- Back plate of a watch movement; bears the upper ends of the train. 10,000 a year.
- Datum: centre axis and inner face; x,y in mm, seen from the dial.
- Case bore: 43 mm.
- Jewels 0.6 thick, 2.02 across: (6.30,8.77) (11.50,0) (7.79,−9.18) (2.31,−10.34). Centre jewel 2.62: (0,0). True within 0.02.
- Barrel arbor, 2.26 pivot, up to 40 N: (−11.23,1.98).
- Pillar necks, 2.58 across and 1.4 long, with screws on top: (0,17.90) (±14.11,−11.02).
- Balance axis (−3.36,−11.55): a 3.6 roller passes through; the balance wheel turns 1.8 behind the inner face.
- Pins of 1.0: banking (0.32,−11.61) (−0.03,−10.00); cock (2.39,−3.46) (5.60,−7.29).
- M1.6 screws: cock (5.99,−3.71); case ±(18.61,6.77), their heads clamping on a ring face 1.8 behind the inner face.

Every pivot on this side depends on one pattern of holes, so I make it a single flat disc with all holes bored in one set-up. Nickel silver machines cleanly, resists tarnish and is hard enough for the barrel arbor to run in directly: 40 N on a 2.3 mm hole 1.6 mm deep is 11 MPa.

The thickness has two limits. It must exceed the pillars' 1.4 mm necks, or the screws would clamp the pillars and leave the plate loose. It must stay under 1.8 mm, or the balance would rub and the case screws would seat on the plate and not on the ring. 1.6 mm leaves 0.2 mm both ways.

The disc is 42.8 mm across and drops freely into the case. Jewel holes are 2.0 and 2.6 mm, for a 0.02 mm press. The four pin holes are 0.98 mm for the same reason. A 4.2 mm hole lets the roller through with the balance.

The model, in OpenSCAD:

```openscad
/* Top plate. z = 0 is the outer face and z points to the dial, so the brief's inner face lies at z = 1.6. */

$fn = 96;

function polar(radius, angle, centre = [0, 0]) = centre + radius * [cos(angle), sin(angle)];

function heading(a, b) = atan2(b[1] - a[1], b[0] - a[0]);

// The point at these distances from a and b, left of the line from a to b.
function meeting(a, from_a, b, from_b) =
    let (
        span = norm(b - a),
        spread = acos((pow(from_a, 2) + pow(span, 2) - pow(from_b, 2)) / (2 * from_a * span))
    )
    polar(from_a, heading(a, b) + spread, a);

// The point, turned by the angle and carried to the origin given.
function placed(point, origin, angle) =
    polar(norm(point), angle + heading([0, 0], point), origin);

CENTRE = [0, 0];
FRAME_D = 42.8;
TOP_Z = -3.4;
BACK_Z = -5;
PILLAR_HEAD = 2.6;
PILLARS = [for (angle = [90, 218, 322]) polar(17.9, angle)];
CASE_SCREWS = [for (angle = [20, 200]) polar(19.8, angle)];
SCREW_D = 1.6;
DOWEL_HOLE = 0.98;
WIRE_PIN_D = 0.5;
FINE = 0.3;
BARREL = [64, -0.3, FINE];
CENTRE_WHEEL = [64, -0.3, FINE];
TRAIN_WHEEL = [60, -0.3, FINE];
CENTRE_PINION = [12, 0.3, FINE];
PINION = [8, 0.3, FINE];
ESCAPE_PINION = [6, 0.3, FINE];

function apart(a, b) = a[2] * ((a[0] + b[0]) / 2 + a[1] + b[1]);

FOURTH_AT = [11.5, 0];
BARREL_AT = polar(apart(BARREL, CENTRE_PINION), 170);
THIRD_AT = meeting(CENTRE, apart(CENTRE_WHEEL, PINION), FOURTH_AT, apart(TRAIN_WHEEL, PINION));
ESCAPE_AT = polar(apart(TRAIN_WHEEL, ESCAPE_PINION), 248, FOURTH_AT);
JEWEL_D = 2;
CENTRE_JEWEL_D = 2.6;
ARBOR_PIVOT = 2.3;
FORK_OFFSET = 5.6;
BALANCE_OFFSET = 5.8;
FORK_LINE = 192;
FORK_SWING = 7;
FORK_AT = polar(FORK_OFFSET, FORK_LINE, ESCAPE_AT);
BALANCE_AT = polar(BALANCE_OFFSET, FORK_LINE, FORK_AT);
COCK = [BALANCE_AT, 40];
LEVER_W = 0.6;
BANKING_X = 2.3;
BANKINGS = [
    for (side = [1, -1])
        placed([BANKING_X, side * (LEVER_W + WIRE_PIN_D) / 2], FORK_AT, FORK_LINE + side * FORK_SWING)
];
ROLLER_HOLE = 4.2;
COCK_SCREW = [12.2, 0];
STEADY_PINS = [[9.6, 2.5], [9.6, -2.5]];
PIVOTS = [THIRD_AT, FOURTH_AT, ESCAPE_AT, FORK_AT];
BEARINGS = [[JEWEL_D, PIVOTS], [CENTRE_JEWEL_D, [CENTRE]], [ARBOR_PIVOT, [BARREL_AT]]];
TOP_HOLES = concat(BEARINGS, [[PILLAR_HEAD, PILLARS]]);
TOP_PINS = concat(BANKINGS, [for (at = STEADY_PINS) placed(at, COCK[0], COCK[1])]);
TOP_THREADS = concat(CASE_SCREWS, [placed(COCK_SCREW, COCK[0], COCK[1])]);

module holes(diameter, places) {
    for (at = places)
        translate(at) circle(d = diameter);
}

module profile() {
    difference() {
        circle(d = FRAME_D, $fn = 192);
        for (hole = TOP_HOLES)
            holes(hole[0], hole[1]);
        holes(DOWEL_HOLE, TOP_PINS);
        holes(SCREW_D, TOP_THREADS);
        holes(ROLLER_HOLE, [BALANCE_AT]);
    }
}

linear_extrude(height = TOP_Z - BACK_Z) profile();
```
